One of the two front uprights in the tower of a mobile robot; an arm stands on top. 200 a year, for left and right.

- Heights are from the ground.
- Foot: a folded steel tray, floor top at 60, side wall up to 254. The post's outer face lies on the wall's inside.
- Top: a steel plate, underside at 1,133. It keeps the post's end from turning.
- Two steel rails of 30 mm square tube meet its rear face, centred at 640 and 1,087.
- Outer face, on its middle line: M4 threads at 285, 340, 700, 1,000 and 1,087. At 340, 700 and 1,000 a sheet lies flat on the face.
- Load at the top: 110 N across the robot, 400 N along the post.
- Indoors, in a frame that is never taken apart.

This is a straight member with welded ends, so a sawn length of 30 x 30 x 2 mm box section in S235 does it. The 30 mm width matches the rails, whose sides then weld flush.

It is 1,063 mm long and starts at 70, 10 mm clear of the tray's floor; the weld runs up the wall over 184 mm. Above the wall about 0.88 m stands free. With the top held from turning, 110 N bends it by 110 × 0.88 / 2 = 48 N m. At the lowest hole 45 N m are left, on a section modulus of about 1,510 mm³. That is about 30 MPa, and the 400 N along the post add 2.

A 2 mm wall holds under three turns of an M4 thread, so the five points get rivet nuts. Their holes are countersunk to 9 mm, which sinks the heads and lets the sheet lie flat. All five are on the middle line of one wall, so one jig drills them and the same post serves both sides.

CAD program (CadQuery, mm):

```python
"""Front post. Its lower end is z = 0, 70 above the ground, and its outer face looks along +x."""

import cadquery as cq

RIVET_NUT = {4: (6, 9), 5: (7, 11)}
RIVET_HEAD = 1.5
TUBE = 30
TUBE_WALL = 2
POST_Z = (70, 1133)
CARRIER_SCREW_Z = (340, 700, 1000)
SIDE_SCREWS = ((205, 1087), (335, 1087), (250, 640), (335, 640))
GUSSET_SCREWS = ((205, 285), (390, 285), (390, 500))


def rounded_bar(wide, high, length, radius):
    return (
        cq.Workplane("XY")
        .rect(wide, high)
        .extrude(length)
        .edges("|Z")
        .fillet(radius)
    )


def box_section(wide, high, length, wall=TUBE_WALL):
    outside = rounded_bar(wide, high, length, 2 * wall)
    inside = rounded_bar(wide - 2 * wall, high - 2 * wall, length, wall)
    return outside.cut(inside)


wide = TUBE
high = TUBE
length = POST_Z[1] - POST_Z[0]
holes = [(0, z - POST_Z[0]) for z in (*CARRIER_SCREW_Z, GUSSET_SCREWS[0][1], SIDE_SCREWS[0][1])]
d = 4

tube = (
    box_section(wide, high, length)
    .copyWorkplane(cq.Workplane("YZ", origin=(wide / 2, 0, 0)))
    .pushPoints(holes)
    .cskHole(RIVET_NUT[d][0], RIVET_NUT[d][0] + 2 * RIVET_HEAD, 90, depth=TUBE_WALL)
)

result = tube
```
